- Job: carry a rocker arm, with a drive wheel and a castor, beside a fixed post on a hospital robot.
- Datum: the post's inner face; distances run outward along the pivot axis.
- Post: aluminium, 0 to 20 mm, bore 12 H7.
- Arm: 21 to 41 mm, with two plastic bushes of 12 mm bore. Their 1 mm flanges fill 20 to 21 and 41 to 42 mm.
- The arm must not slide off, and must come off for service.
- Room: 5 mm inward of the datum; a tyre turns beyond 45.5 mm.
- Load: wheel 102 N upward at 68 mm, castor 62 N at 31 mm, three times that in jolts.
- Motion: the arm rocks through 10°, slowly.
- Wet floors and traces of chlorine disinfectant.
- 600 a year.

The pin is a cantilever. At the post's outer face the moment is 102 × 48 + 62 × 11 = 5.6 N m, which gives 33 MPa in a 12 mm pin and 100 MPa in a jolt. Stainless 303 carries that and turns freely, so it is turned from bar. But its sulphur lets traces of chlorine pit it, and a pitted pin wears the plastic bushes: the bar must be changed to stainless 316, which carries the load too, before the pin is made.

The pin must stay still in the post and let the arm rock. Its first 19 mm are 12.03 mm, a press fit in the H7 bore. The rest is 11.96 mm, which slips through the post and leaves 0.04 mm in the bushes. A 16 mm head, 2 mm thick, ends the pressing.

A groove of 9 mm diameter starts at 42.1 mm, just past the outer flange, and takes a DIN 6799 clip, so the arm comes off without pressing the pin out. It lies outside the loaded length. Only 2 mm of pin follow it, so the tip ends at 45.3 mm, short of the tyre.

CAD program (CadQuery, mm):

```python
"""Pivot pin. z = 0 is the post's inner face, and the pin runs outward toward -z."""

import cadquery as cq

ARM_T = 20
PIVOT_D = 12
PIVOT_POST = (20, 40)
BUSH_FLANGE = (20, 1)
PIVOT_CLIP = (9, 1.1, 18.5)
PIN_PRESS, PIN_PLAY = 0.03, 0.04  # on the pivot pin's diameter: in its post, and in the bushes
LEAD_IN = 0.5  # chamfer at the pin's tip


def turned(section):
    """A round piece from its half section (radius, z)."""
    return cq.Workplane("XZ").polyline(section).close().revolve(360, (0, 0, 0), (0, 1, 0))


PIVOT_STACK = PIVOT_POST[0] + ARM_T + 2 * BUSH_FLANGE[1]
PIVOT_GROOVE = (-PIVOT_STACK - 0.1, -PIVOT_STACK - 0.2 - PIVOT_CLIP[1])

seat, r, groove, (near, far) = (PIVOT_D + PIN_PRESS) / 2, (PIVOT_D - PIN_PLAY) / 2, PIVOT_CLIP[0] / 2, PIVOT_GROOVE

result = turned([(0, 2), (7.5, 2), (8, 1.5), (8, 0), (seat, 0), (seat, 1 - PIVOT_POST[0]), (r, -PIVOT_POST[0]), (r, near), (groove, near), (groove, far), (r, far), (r, far - 1.5),
               (r - LEAD_IN, far - 2), (0, far - 2)])
```
